On a drone's power board two battery terminals stand side by side at 44.4 V and up to 109 A. A lug that works loose and turns could touch the other and short the battery. A guard is needed that prevents this and covers both.

Datum: board top, midway between the terminals.
- Terminals: blocks of 10 x 10 mm, 7 mm high, at x = ±8 mm.
- On each: a lug with a 10 mm wide, 2 mm thick palm, under an M5 screw whose head ends 11.8 mm above the board.
- The lugs' barrels, 6.8 mm round, point to -y, end 20 mm from the terminal's axis and reach 13.8 mm above the board. The 6.5 mm leads then bend down.
- A deck closes the space 15.4 mm above the board. It is fitted afterwards.
- A board screw's head, 5.7 mm across and 1.7 mm high, stands at x = 16.8 mm, y = -7.7 mm.
- Must come off easily for service.
- 200 a year.

The guard needs no fasteners: the terminals locate it and the deck keeps it down. At 200 a year I have it sintered in PA12, which insulates and needs no mould for its deep cells.

Each terminal gets a cell 10.6 mm square, 0.3 mm clear all round, with a small lead-in at the bottom. From each cell an 8 mm wide channel runs over the barrel, so a lug can turn only a few degrees. The channels end 3 mm past the lugs, and their walls start 4 mm above the board.

The guard is 15.1 mm high, 0.3 mm under the deck, so it can't lift off the blocks. Its 1 mm roof leaves 0.3 mm over the barrels. Outer walls are 1.2 mm, and the space between the two channels is hollowed out. The cells' outer corners are rounded to 1.5 mm, which clears the board screw's head by 0.3 mm; a square corner would hit it.

The model, in build123d:

```python
"""Terminal guard. Stands on the board over both main terminals, and is shut in by the deck; z = 0 is the board's top, y = 0 the terminals' axis.
Each pole has a cell of its own, which keys on the terminal, roofs the lug and keeps its barrel from turning"""

from build123d import *

CLAMP_H = 23
BOARD_T = 1.6
BOARD_LIFT = 6
TERMINALS = ((-8, -33), (8, -33))
TERMINAL = (10, 10, 7)
RING_LUG = (20, 6.8, 2)
GUARD_WALL, GUARD_ROOF, GUARD_PLAY, GUARD_PAST = 1.2, 1, 0.3, 3  # the terminals' guard, and its reach past the lugs
CUT = Mode.SUBTRACT


def area(points):
    return sum(a[0] * b[1] - b[0] * a[1] for a, b in zip(points, [*points[1:], points[0]])) / 2


def outline(points):
    """A face through corners (x, y) or (x, y, radius)."""
    points = list(points) if area(points) > 0 else list(points)[::-1]
    with BuildSketch(mode=Mode.PRIVATE) as sketch:
        Polygon(*[p[:2] for p in points], align=None)
        for p in points:
            if len(p) > 2 and p[2] > 0:
                fillet(sketch.vertices().sort_by_distance((*p[:2], 0))[0], p[2])
    return sketch.sketch


def box_corners(x0, x1, y0, y1, radius=0):
    return [(x0, y0, radius), (x1, y0, radius), (x1, y1, radius), (x0, y1, radius)]


(reach, barrel, _), x, top = RING_LUG, TERMINALS[1][0], CLAMP_H - BOARD_LIFT - BOARD_T - GUARD_PLAY
block, way, end = TERMINAL[0] / 2 + GUARD_PLAY, barrel / 2 + 2 * GUARD_PLAY, -reach - GUARD_PAST
with BuildPart() as guard:
    extrude(outline(box_corners(-x - block - GUARD_WALL, x + block + GUARD_WALL, -block - GUARD_WALL, block + GUARD_WALL, 1.5)), top)
    extrude(Plane.XY.offset(TERMINAL[2] - 3) * outline(box_corners(-x - way - GUARD_WALL, x + way + GUARD_WALL, end, 0, 0.5)), top - TERMINAL[2] + 3)
    with BuildSketch():
        for side in (-1, 1):
            add(outline(box_corners(side * x - block, side * x + block, -block, block)))
            add(outline(box_corners(side * x - way, side * x + way, end - 1, 0)))
        add(outline(box_corners(way + GUARD_WALL - x, x - way - GUARD_WALL, end + GUARD_WALL, -block - GUARD_WALL)))
    extrude(amount=top - GUARD_ROOF, mode=CUT)
    for side in (-1, 1):  # leads in over the terminals
        extrude(Plane.XY.offset(0.4) * outline(box_corners(side * x - block, side * x + block, -block, block)), -0.4, taper=-45, mode=CUT)

result = guard.part
```
